- Insulates the aluminium can of a 3.2 V cell from its neighbours and from the pack's bay.
- The can with its lid measures 173.3 x 71.6 mm and 203.9 mm high. Its upright corners have a 3 mm radius and its foot a 2 mm radius. The seam between can and lid runs round the top, 1.5 mm below the lid's face.
- The bay accepts 174.7 x 72.7 mm, insulation included.
- Cells stand broad face to broad face, and end plates press these faces with 3,000 N. The base and the narrow faces may touch the bay.
- A separate insulating patch will cover the lid to within 0.4 mm of the can's outline. No bare metal may show between the two.
- The nearest parts standing on the lid are 14.9 mm in from the can's narrow faces.
- 1,000,000 are applied a year by machine, and they stay on for the cell's life.

Every touching face must be covered, and slits at the corners could leave the can bare. So one rectangle of adhesive polyester film, 0.15 mm thick, is die cut without slits and folded round the can. It goes under the base and up both broad faces, and the spare film at the foot is folded in as gussets.

The broad faces get a single ply, so the clamping force meets no ridge. The laps go on the narrow faces, where the bay leaves 0.7 mm a side. There the flaps overlap in a band 9 mm wide up the middle, starting 20 mm above the base. Where it crosses the bottom flap, which reaches 40 mm up, three plies make it 0.45 mm thick. Above that it is two plies, 0.30 mm, though drawn as three. At three plies the wrapped cell measures 174.2 x 71.9 mm.

Folded from a whole rectangle, the wrap is too thick at one spot on each narrow face. There the tips of both gussets meet under the lap, and five plies make 0.75 mm a side, so the cell is 174.8 mm wide and the bay accepts 174.7 mm. So the die clips these four tips from the sheet's free edges, in notches 9.5 mm deep, and each gusset's inner ply ends 5 mm short of the narrow face's middle, 0.5 mm clear of the lap. That leaves three plies at most, and the bottom and side flaps still cover the can.

At the top the film turns 5 mm in over the lid all round. On its way up it covers the seam, and the hem lies 4.6 mm under the patch, so no metal shows between them. It ends well short of the parts that stand on the lid.

CAD program (CadQuery, mm):

```python
"""Outer wrap."""

import cadquery as cq

WIDTH, DEPTH, HEIGHT = 174.2, 71.9, 204.5
CORNER_R = 3
WRAP_T, WRAP_LAP, LAP_Z = 0.15, 9, 20
WRAP_FLAP = (DEPTH + WRAP_LAP) / 2
WRAP_HEM = 5  # folded over the lid all round, under the patch
GUSSET_END = 5  # from the narrow face's middle: the die clips the gussets' tips clear of the lap
PATCH_T = 0.3
CAN_FOOT_R = 2
CAN_W, CAN_D = WIDTH - 6 * WRAP_T, DEPTH - 2 * WRAP_T  # three plies of wrap on each narrow face
LID_TOP = HEIGHT - PATCH_T - WRAP_T


def can_form(inset, low, high):
    """The solid that the can's outside (inset 0), its inside or its wrap encloses."""
    return (
        cq.Workplane("XY", origin=(0, 0, low))
        .rect(CAN_W - 2 * inset, CAN_D - 2 * inset)
        .extrude(high - low)
        .edges("|Z")
        .fillet(CORNER_R - inset)
        .faces("<Z")
        .edges()
        .fillet(CAN_FOOT_R - inset)
    )


# one sheet without slits, folded shut at foot, corners and hem; plies that are stuck together are drawn as one
flat_y = CAN_D / 2 - CORNER_R

# the gussets, folded in on the slant between the bottom flap and the side flaps: three plies
gussets = (
    cq.Workplane("YZ")
    .polyline([(GUSSET_END, LAP_Z), (flat_y, CORNER_R), (flat_y, WRAP_FLAP), (GUSSET_END, WRAP_FLAP)])
    .close()
    .extrude(WIDTH / 2, both=True)
    .mirror("XZ", union=True)
)

# where the gussets' tips are clipped off, a side flap lies straight on the bottom flap: two plies beside the lap
clipped = (
    cq.Workplane("YZ", origin=(0, 0, LAP_Z))
    .rect(2 * GUSSET_END, WRAP_FLAP - LAP_Z, centered=(True, False))
    .extrude(WIDTH / 2 - WRAP_T, both=True)
)

# the side flaps' lap
lap = (
    cq.Workplane("YZ", origin=(0, 0, LAP_Z))
    .rect(WRAP_LAP, LID_TOP - LAP_Z, centered=(True, False))
    .extrude(WIDTH / 2, both=True)
)

opening = (
    cq.Workplane("XY", origin=(0, 0, LID_TOP))
    .rect(CAN_W - 2 * WRAP_HEM, CAN_D - 2 * WRAP_HEM)
    .extrude(WRAP_T)
)

result = (
    can_form(-WRAP_T, 0, LID_TOP + WRAP_T)
    .union(gussets)
    .union(clipped)
    .union(lap)
    .cut(can_form(0, WRAP_T, LID_TOP))
    .cut(opening)
)
```
